- The lower half of a lid hinge on a centrifuge. It also stops the lid when fully open.
- Datum: the hinge's axis along x; y to the rear, z up.
- Deck: top at z −29, rear edge at y 5. Two M6 countersunk screws at x ±20, y −17.
- Pin: 6 × 60 mm, fixed in this half.
- Upper half: one knuckle 32 mm wide in the middle, reaching 6 mm behind and below the axis and 8.5 mm ahead of it. Above it, over the full width, a flat rear face lies at y −3, from z 8 to 22 with the lid shut. Two M5 button heads, 9.5 mm across and 2.75 mm high, stand on it at x ±20, z 16.
- The lid opens 70° to the rear; the two halves must meet there.
- Load: gas springs pull each hinge upward with about 510 N while the lid is shut.
- Room: 15 mm behind the axis, 70 mm along it. The shut lid lies over the foot, with its underside at z −19 and its rear wall at y −8.5.
- 400 a year, wiped with disinfectant.

Foot, upright and stop all share one profile along the axis. I have it extruded in 6063 and saw it into 64 mm lengths.

A notch of 32.4 mm takes the upper knuckle with 0.2 mm of play a side. The two outer knuckles hold the pin, in a hole reamed 0.03 mm under its size, with a lead-in at one end.

At the back the profile grows a small horn. Its top face is the plane where the upper half's rear face arrives at 70°, so they meet flat across both outer knuckles.

The pull acts 17 mm behind the screws and bends the foot there with 510 N × 17 mm = 8.7 N m. The foot is 6 mm thick. Less the two countersinks, 37 mm of width remains, and the stress stays under 40 MPa. The foot ends 10 mm ahead of the screws, and this toe stops the leaf from tipping.

CAD program (FreeCAD, mm):

```python
"""Fixed leaf. The hinge's axis is the x axis."""

import math
import FreeCAD as App
import Part
from FreeCAD import Vector

CLEAR = {2: 2.4, 3: 3.4, 4: 4.5, 5: 5.5, 6: 6.6, 8: 9, 12: 13.5}  # clearance holes
Z_DECK = 876
LID_OPEN = 70
HINGE_Z = 905
HINGE_W = 64
KNUCKLE_R = 6
KNUCKLE_W = 32
HINGE_PIN = 6
HINGE_SCREW = 20
HINGE_FOOT_Y = -17
LEAF_FACE = -3
PRESS = 0.03  # dowel pins sit in holes reamed this much under their size
X, Z = Vector(1, 0, 0), Vector(0, 0, 1)


def rods(points, d, length, way=Z):
    return [Part.makeCylinder(d / 2, length, Vector(*p), way) for p in points]


def countersinks(points, thread, way):
    """Seats for ISO 10642 heads."""
    return [Part.makeCone(1.12 * thread, thread / 2, 0.62 * thread, Vector(*p), way) for p in points]


def outline(points, x):
    """A polygon of (y, z) points at x; a third number rounds that corner."""
    corners = [Vector(x, p[0], p[1]) for p in points]
    bends = []
    for i, p in enumerate(points):
        corner = corners[i]
        if len(p) > 2:
            r = p[2]
            a = (corners[i - 1] - corner).normalize()
            b = (corners[(i + 1) % len(corners)] - corner).normalize()
            half = a.getAngle(b) / 2
            start = corner + a * (r / math.tan(half))
            middle = corner + (a + b).normalize() * (r / math.sin(half) - r)
            end = corner + b * (r / math.tan(half))
            bends.append((start, middle, end))
        else:
            bends.append((corner,))
    edges = []
    for i, bend in enumerate(bends):
        edges.append(Part.LineSegment(bends[i - 1][-1], bend[0]).toShape())
        if len(bend) > 1:
            edges.append(Part.Arc(*bend).toShape())
    return Part.Face(Part.Wire(edges))


LEAF_DROP = HINGE_Z - Z_DECK
OPEN_SIN, OPEN_COS = math.sin(math.radians(LID_OPEN)), math.cos(math.radians(LID_OPEN))
HORN = [(LEAF_FACE * OPEN_COS + z * OPEN_SIN, z * OPEN_COS - LEAF_FACE * OPEN_SIN) for z in (10, 7.5)]  # the open lid's leaf lands here
FIXED_LEAF = [(-27, -LEAF_DROP), (KNUCKLE_R - 1, -LEAF_DROP), (KNUCKLE_R - 1, -14), (HORN[0][0], -6), *HORN, (-KNUCKLE_R, KNUCKLE_R, KNUCKLE_R - 0.1), (-KNUCKLE_R, 6 - LEAF_DROP, 2), (-27, 6 - LEAF_DROP, 1)]
KNUCKLE_CLEAR, KNUCKLE_PLAY = 8, 0.2
HINGE_FOOT_SEATS = [(s * HINGE_SCREW, HINGE_FOOT_Y, 6 - LEAF_DROP) for s in (-1, 1)]

part = outline(FIXED_LEAF, -HINGE_W / 2).extrude(X * HINGE_W)
part = part.cut(Part.makeBox(KNUCKLE_W + 2 * KNUCKLE_PLAY, 20, KNUCKLE_CLEAR + 10, Vector(-KNUCKLE_W / 2 - KNUCKLE_PLAY, -10, -KNUCKLE_CLEAR)))
part = part.cut(rods([(-HINGE_W / 2, 0, 0)], HINGE_PIN - PRESS, HINGE_W, X))
part = part.cut(Part.makeCone(HINGE_PIN / 2 + 0.5, HINGE_PIN / 2 - 0.5, 1, Vector(-HINGE_W / 2, 0, 0), X))  # lead-in for the pin
part = part.cut(rods(HINGE_FOOT_SEATS, CLEAR[6], 6, -Z))
part = part.cut(countersinks(HINGE_FOOT_SEATS, 6, -Z))

result = part
Part.show(result)
```
